An optical transceiver's cast housing, 13.7 mm wide and 12 inside, is open below z = 1.2 and needs a closure that also carries what lies in it; 200,000 a year. Measured from the cage stop (x rearward) and the body's underside (z up), it meets two M1.6 x 4 pan-head screws at x = 17.2 and 34.4, a board 11.6 wide with its underside at z = 2.25, a spring plate 11.3 wide at z = 1.68 from x = -1.4 to 5.25, and a host connector from x = 37.1. It must also close two slots 3.85 wide, open below, in the housing's bulkhead from x = 5.4 to 6.2; in them lie the 3.8 necks of two optical units, with their axes at z = 4.2, y = 3.125 either side. In front it must keep a 0.8 wire in notches at x = -7.2, z = 0.2, and hold up a rocker's 1.4 pins at x = -3.5, z = -0.2, y = 3.0 to 3.95 either side, each pressed down with about 8 N. The housing offers sills there with their tops at z = -0.8, x = -9 to -7.9, y = 4.1 to 5.4. A contact collar hooks in from both sides between x = 5.2 and 9.7.

The pins are the hard part: they press down 20.7 mm ahead of the front screw, and a plate held only there would sag. Two arms therefore run forward, each with a jaw under its pin and a tenon that laps 0.6 over the sill, with 0.02 of play before plating. The arms pass 0.05 under the wire and so keep it in its notches, and they deepen toward their roots.

Die-cast zinc, nickel plated, gives arms, shelves and bosses in one shot, with a parting that steps down along the arms and no undercuts.

Shelves at z = 1.68 carry the spring plate on both sides of an opening for the rocker. Lips 0.65 thick lap inside the housing and carry the board's edges. The screw holes are cored, and the heads are sunk 0.1 into the underside so they can't scrape the cage. Slots take the collar's hooks, with a wall ahead of them that stops the collar sliding forward.

The model, in FreeCAD:

```python
"""Cover."""

import math

import FreeCAD as App
import Part
from FreeCAD import Vector

LENGTH = 47.5
WIDTH = 13.7
EDGE_R = 0.5
DRAFT = 0.5
PLAY = 0.1
SEAM = 1.2
INSIDE = 12
WALL = 0.8
CORE_DRAFT = 1.5
OPENING_X = LENGTH - 10.4
FRONT = -9.5
FLOOR_END = -1.5
CHIN, CHANNEL_W = -1.4, 6  # SFF-8432: depth of the lower stop, and room for the cage's tongue
PORT_PITCH = 6.25
CATCH_X = -4.5
AXIS_Z = 4.2
OPTICAL_X = CATCH_X + 9.9
PORTS = [PORT_PITCH / 2, -PORT_PITCH / 2]  # transmit, receive
NECK_D = 3.8
NECK_L = 1
CRADLE_D = NECK_D + PLAY / 2
BULKHEAD_END = OPTICAL_X + NECK_L - 2 * PLAY
SADDLE_TOP = 2.8
BOARD_Z = 2.25
CARD_W = 9.2
BOARD_FRONT = 12.6
BOARD_SHOULDER = OPENING_X - WALL - PLAY
LIP = 0.65
SPINE_W = 1.6
SCREWS = [(17.2, 0), (34.4, 0)]
SCREW_HOLE = 2
HEAD_D = 3.2
HEAD_SEAT = 1.4
BOSS_D = 3.4
DOME_D = 4.9
DOME_TOP = 2
WIRE = 0.8
BAIL_Z = 0.2
PIVOT_X = -3.5
PIVOT_Z = -0.2
PIN_D = 1.4
LATCH_W = 4.5
POST_X = 2.55
POST_L = 2.2
ARM_IN, ARM_OUT, ARM_TIP, ARM_KNEE = 4.1, 5.4, -7.8, -6.2
TOE_TOP, OPENING_W = BAIL_Z - WIRE / 2, LATCH_W + 3 * PLAY
TENON_L, SILL_TOP, SILL_GAP = 0.7, CHIN + 0.6, 0.02  # each arm ends in a tenon on a sill of the nose; the plating closes the gap
PLATE_TOP, PLATE_T, PLATE_W, PLATE_FRONT, PLATE_END = 1.8, 0.12, 11.3, FLOOR_END + PLAY, OPTICAL_X - 1.5 * PLAY
PLATE_Z = PLATE_TOP - PLATE_T
COLLAR_END = 9.7
STRIP, STRIP_R, FINGER_ROOT, FOOT_W, HOOK_H, HOOK_SLOT = 0.06, 0.25, 5.2, 3.3, 0.5, 0.6
SINK = 0.1
RELIEF = 0.5
LEDGE = 0.2
LEDGE_END = 0.7
COLLAR_W = WIDTH - 2 * (SINK - STRIP)
CORNER_R = STRIP + STRIP_R
TOP_W = COLLAR_W - 2 * CORNER_R
FOOT_Y = TOP_W / 2 - FOOT_W


def span(z, x0, x1, width, height, taper=0, y=0):
    """A block from x0 to x1, centred on y, that rises or sinks from z and narrows by taper."""
    inset = abs(height) * math.tan(math.radians(taper))
    low, high = (0, inset) if height > 0 else (inset, 0)
    z0, z1 = sorted((z, z + height))
    w0, w1 = width / 2 - low, width / 2 - high
    # a wedge narrows along its y, which is then turned up to z
    wedge = Part.makeWedge(
        x0 + low, z0, -y - w0, -y - w1, x0 + high,
        x1 - low, z1, -y + w0, -y + w1, x1 - high,
    )
    return wedge.rotated(Vector(0, 0, 0), Vector(1, 0, 0), 90)


def pair(z, x0, x1, inner, outer, height, taper=0):
    """A block on each side of the middle, between two half widths."""
    left, right = [
        span(z, x0, x1, outer - inner, height, taper, y)
        for y in ((inner + outer) / 2, -(inner + outer) / 2)
    ]
    return left.fuse(right)


def studs(z, d, height):
    """A drafted round stud on each screw's axis."""
    top_r = d / 2 - height * math.tan(math.radians(CORE_DRAFT))
    first, second = [Part.makeCone(d / 2, top_r, height, Vector(x, y, z)) for x, y in SCREWS]
    return first.fuse(second)


def arm_slope():
    """What lies over the cover's arms: they are low under the wire, and deepen toward their roots"""
    low = TOE_TOP - PLAY / 2
    points = [(FRONT, low), (ARM_KNEE, low), (PLATE_FRONT, SEAM - PLAY), (PLATE_FRONT, SEAM), (FRONT, SEAM), (FRONT, low)]
    outline = Part.makePolygon([Vector(x, -WIDTH, z) for x, z in points])
    return Part.Face(outline).extrude(Vector(0, 2 * WIDTH, 0))


# Plate, sunk under the collar's fingers and feet; its middle stays flush for the cage's tongue
stations = [PLAY / 2, LEDGE_END, FINGER_ROOT - PLAY, COLLAR_END + PLAY, OPENING_X]
sections = []
for x0, x1, depth in zip(stations, stations[1:], (LEDGE, RELIEF, SINK, 0)):
    section = span(depth, x0, x1, WIDTH - 2 * depth, SEAM - depth)
    lower_edges = [e for e in section.Edges if e.BoundBox.XLength > PLAY and e.CenterOfMass.z < SEAM / 2]
    sections.append(section.makeFillet(EDGE_R, lower_edges))
cover = sections[0].multiFuse(sections[1:])
cover = cover.fuse(span(0, PLATE_FRONT, COLLAR_END + PLAY, CHANNEL_W, SEAM))
# a wall before the slots, which stops the collar as the module goes in
cover = cover.fuse(span(SINK, FINGER_ROOT - WALL, FINGER_ROOT, 2 * FOOT_Y, SEAM - SINK))
# slots for the collar's hooks
cover = cover.cut(
    pair(0, FINGER_ROOT - PLAY / 2, COLLAR_END + PLAY / 2, FOOT_Y - HOOK_SLOT, FOOT_Y, HOOK_H + PLAY, CORE_DRAFT)
)

# Shelves under the spring plate, on each side of the opening for the rocker
flare = PLATE_TOP * math.tan(math.radians(CORE_DRAFT))  # the opening widens upward
cover = cover.fuse(span(LEDGE, PLATE_FRONT, LEDGE_END, PLATE_W, SEAM - LEDGE))
cover = cover.fuse(span(SEAM, PLATE_FRONT, PLATE_END, PLATE_W, PLATE_Z - SEAM, CORE_DRAFT))
cover = cover.cut(
    span(
        PLATE_TOP, FLOOR_END - flare, POST_X + POST_L + 2 * PLAY + flare, OPENING_W + 2 * flare,
        -PLATE_TOP, CORE_DRAFT,
    )
)
cover = cover.cut(span(SEAM, POST_X, OPTICAL_X, OPENING_W + PLAY, PLATE_TOP - SEAM))

# Two saddles close the bulkhead's slots and shut the necks in, without bearing on them
saddle_x = OPTICAL_X + PLAY
saddle_l = BULKHEAD_END - saddle_x
foot = CRADLE_D / 2 - PLAY
crest = foot - (SADDLE_TOP - SEAM) * math.tan(math.radians(CORE_DRAFT))
for y in PORTS:
    outline = Part.makePolygon([
        Vector(saddle_x, y - foot, SEAM),
        Vector(saddle_x, y + foot, SEAM),
        Vector(saddle_x, y + crest, SADDLE_TOP),
        Vector(saddle_x, y - crest, SADDLE_TOP),
        Vector(saddle_x, y - foot, SEAM),
    ])
    saddle = Part.Face(outline).extrude(Vector(saddle_l, 0, 0))
    neck = Part.makeCylinder(NECK_D / 2 + PLAY, saddle_l + 2, Vector(saddle_x - 1, y, AXIS_Z), Vector(1, 0, 0))
    cover = cover.fuse(saddle.cut(neck))

# Lips that lap inside the housing and carry the board, a rear lip under the card, a spine, and the screw bosses
tray = INSIDE / 2 - 1.5 * PLAY - LIP
cover = cover.fuse(
    pair(SEAM, BULKHEAD_END + 2 * PLAY, BOARD_SHOULDER - PLAY, tray, tray + LIP, BOARD_Z - SEAM, CORE_DRAFT)
)
cover = cover.fuse(
    span(SEAM, BOARD_SHOULDER - PLAY, OPENING_X, CARD_W + 6 * PLAY, BOARD_Z - PLAY - SEAM, CORE_DRAFT)
)
cover = cover.cut(span(SEAM, BOARD_FRONT, BOARD_SHOULDER - PLAY, 2 * tray, -(SEAM - WALL), CORE_DRAFT))
cover = cover.fuse(span(WALL, BULKHEAD_END + 2 * PLAY, SCREWS[0][0], SPINE_W, BOARD_Z - WALL, CORE_DRAFT))
for d, top in (DOME_D, DOME_TOP), (BOSS_D, BOARD_Z):
    cover = cover.fuse(studs(WALL, d, top - WALL))
for d, top in (HEAD_D + 4 * PLAY, HEAD_SEAT), (SCREW_HOLE, BOARD_Z):
    cover = cover.cut(studs(0, d, top))

# Two arms reach from the shelves under the bail's wire, each with a jaw under a pin of the rocker and a tenon at its tip
arms = pair(SEAM, ARM_TIP, -PLAY, ARM_IN, ARM_OUT, -(SEAM - CHIN), DRAFT)
arms = arms.fuse(
    pair(SEAM, ARM_TIP - TENON_L, ARM_KNEE, ARM_IN + PLAY, ARM_OUT - PLAY, SILL_TOP + SILL_GAP - SEAM)
)
arms = arms.cut(arm_slope())
arms = arms.fuse(
    pair(
        CHIN, PIVOT_X - PIN_D / 2 + PLAY / 2, PIVOT_X + PIN_D / 2 - PLAY / 2, CHANNEL_W / 2, ARM_IN + PLAY,
        PIVOT_Z - PIN_D / 2 - CHIN,
    )
)

result = cover.fuse(arms).removeSplitter()
Part.show(result)
```
